Where a 50 mm square cross tube, with 4 mm walls and outside corners of 6 mm radius, leaves the hull of a tracked carrier, it runs 100 mm through the open and butts on a track frame's side plate, only 4.8 mm thick. I want that joint stiffened on the tube's outer vertical face.

Take the tube's centre height as datum. The side plate reaches from 40 mm below to 55 mm above it. Behind it, a cross web closes the space under the frame's beam, with its lower edge 30 mm below datum; the beam's top is at +55. The beam ends flush with the tube's outer face, and the web stands 5 mm in from there. Ground load of up to 10 kN acts 65 mm beyond the side plate's face and twists the joint. Wet, dirty surroundings. Four go on each machine, 480 a year.

10 kN at 65 mm is 0.65 kN m. Taken through the tube's own 50 mm height, it pulls and pushes on the thin side plate with 13 kN. A taller root lowers that: over 79 mm it is 8.2 kN.

So the gusset is a tapered plate that spans from 30 mm below the tube's centre to 49 mm above it where it meets the track frame. Its lower end lies at the web's edge and its upper end near the beam's top, so both forces arrive close beside something stiff behind the plate, though not straight in front of it: the beam ends in line with the gusset's back, and the web stands 5 mm further in.

Toward the hull it narrows to 30 mm, which leaves 10 mm of tube above and below. The tube's own corner takes 6 mm of that, so 4 mm of flat face is left for the weld, and only at this end. Within 12 mm above and 26 mm below, the gusset's sloping edges run out over the tube's corner; from there the weld fills the groove between that corner and the gusset's back. The gusset's corners at the narrow end are rounded by 6 mm. It is 98 mm long and stops 2 mm short of the hull. Laser-cut S235, 6.35 mm thick, needs no other work before welding; against the wet it is powder-coated afterwards, together with the frame.

CAD program (OpenSCAD, mm):

```openscad
// Frame gusset. Lapped on a cross member from the hull to the cheek (the track frame's side plate), where it reaches from the web's lower edge to 6 mm below the beam's top.

$fn = 96;

SHEET_T = 3.04;
CHEEK_T = 4.76;
PAD_T = 6.35;
HULL_Y = 445;
FLOOR_Z = 130;
FLOOR_TOP = FLOOR_Z + SHEET_T;
CROSS = 50;
CROSS_Z = FLOOR_TOP + CROSS / 2;
TRACK_Y = 610;
BEAM_W = 120;
CHEEK_OUT = BEAM_W / 2 + CHEEK_T;
GUSSET_Z = [128, 207];
CROSS_L = 2 * (TRACK_Y - CHEEK_OUT);

length = CROSS_L / 2 - HULL_Y - 2;
lap = CROSS / 2 - 10;
corner_r = 6;

bottom = GUSSET_Z[0] - CROSS_Z;
top = GUSSET_Z[1] - CROSS_Z;

// Rounded at the cheek end, sharp at the hull
module profile() {
    hull() {
        offset(r = corner_r) offset(delta = -corner_r)
            polygon([[0, bottom], [length, -lap], [length, lap], [0, top]]);
        polygon([[0, bottom], [length / 2, 0], [0, top]]);
    }
}

linear_extrude(height = PAD_T) profile();
```
